- Four of these hold a pallet frame above the turntable of a robot.
- Datum: the turntable's top. A rail, 30 wide, has its underside 164 above it.
- At the foot the part meets the end of a horizontal tube, 40 wide and 30 high, which lies on the datum and runs across the frame.
- A sloping strut pushes on the outer face, centred 22 up, with 15.4 kN at 30° to the horizontal. A horizontal tie meets the opposite face, centred 15 up.
- Rail's load on the top end: 5.5 kN down, or 3.5 kN up when the pallet bears on its ends.
- When the robot brakes with its frame crosswise: 310 N sideways, at the top.
- All neighbours are S355 tube, welded by hand in a jig.
- 1600 a year.

Everything around this post is welded tube, so it is tube too: S355, 30 × 40 × 3, sawn to length. The 30 side matches the rail and the 40 side matches the foot tube, so the walls meet in line.

The foot is cut at 45° to mitre with the horizontal tube, which closes both tubes with one seam. The top is square, under the rail. From corner to end the post measures the full 164.

Stresses are low. 5.5 kN on 371 mm² is 15 MPa, and 310 N × 164 mm on about 3200 mm³ adds 16. The strut's thrust is larger, but the tie stands almost opposite, 7 mm lower, so it passes through the side walls and hardly bends the post.

A 4 mm hole at mid-length lets hot air out while the last seam is closed.

CAD program (CadQuery, mm):

```python
"""Frame post. It lies along x, with its top at +x; the origin is on the axis of the horizontal foot tube, 15 above the turntable's top."""

import math
import cadquery as cq

PLATFORM_Z = 286
PLATFORM_T = 12
PLATFORM_TOP = PLATFORM_Z + PLATFORM_T
RING_TOP = 40
PLATE_T = 10
REGISTER_DEPTH = 2
PLATE_Z = PLATFORM_TOP + RING_TOP - REGISTER_DEPTH
PLATE_TOP = PLATE_Z + PLATE_T
FRAME_L, FRAME_W, FRAME_TOP, TUBE, TUBE_T, RAIL_H, RAIL_T = 1400, 570, 550, 30, 3, 40, 4
LEG_X = 120
LEG_W = 40
BRACE_ANGLE = 30
BRACE_Z = PLATE_TOP + 22
RAIL_Y = (FRAME_W - TUBE) / 2
SIGHT = 120


def sin(angle):
    return math.sin(math.radians(angle))


def tan(angle):
    return math.tan(math.radians(angle))


TUBES = {
    "outer rail": (RAIL_H, RAIL_T, FRAME_L - TUBE, 45, -45),
    "end bar": (RAIL_H, RAIL_T, FRAME_W - TUBE, 45, -45),
    "middle rail": (TUBE, TUBE_T, (FRAME_L - SIGHT) / 2 - TUBE, 0, 0),
    "cross tie": (TUBE, TUBE_T, RAIL_Y - TUBE, 0, 0),
    "foot bar": (LEG_W, TUBE_T, FRAME_W - TUBE, 45, -45),
    "foot tie": (TUBE, TUBE_T, 2 * LEG_X - LEG_W, 0, 0),
    "leg": (LEG_W, TUBE_T, FRAME_TOP - RAIL_H - PLATE_TOP - TUBE / 2, 45, 0),
    "brace": (TUBE, TUBE_T, (FRAME_TOP - RAIL_H - BRACE_Z) / sin(BRACE_ANGLE), BRACE_ANGLE, BRACE_ANGLE - 90),
}
VENT_D, TUBE_R = 4, 1  # the radius is that of the inside corners
name = "leg"


def bar(width, height, radius, length):
    """A bar along x with rounded long edges, 2 * TUBE too long at each end."""
    return (
        cq.Workplane("YZ", origin=(-2 * TUBE, 0, 0))
        .rect(width, height)
        .extrude(length + 4 * TUBE)
        .edges("|X")
        .fillet(radius)
    )


depth, wall, length, start, end = TUBES[name]
tube = bar(TUBE, depth, TUBE_R + wall, length).cut(
    bar(TUBE - 2 * wall, depth - 2 * wall, TUBE_R, length)
)

# the length between the two end cuts, seen from above
between_cuts = (
    cq.Workplane("XY")
    .polyline([
        (-TUBE * tan(start), -TUBE),
        (length - TUBE * tan(end), -TUBE),
        (length + TUBE * tan(end), TUBE),
        (TUBE * tan(start), TUBE),
    ])
    .close()
    .extrude(depth, both=True)
)

# vent for welding
vent = (
    cq.Workplane("XY", origin=(length / 2, 0, -depth / 2))
    .circle(VENT_D / 2)
    .extrude(wall + 1)
)

result = tube.intersect(between_cuts).cut(vent)
```
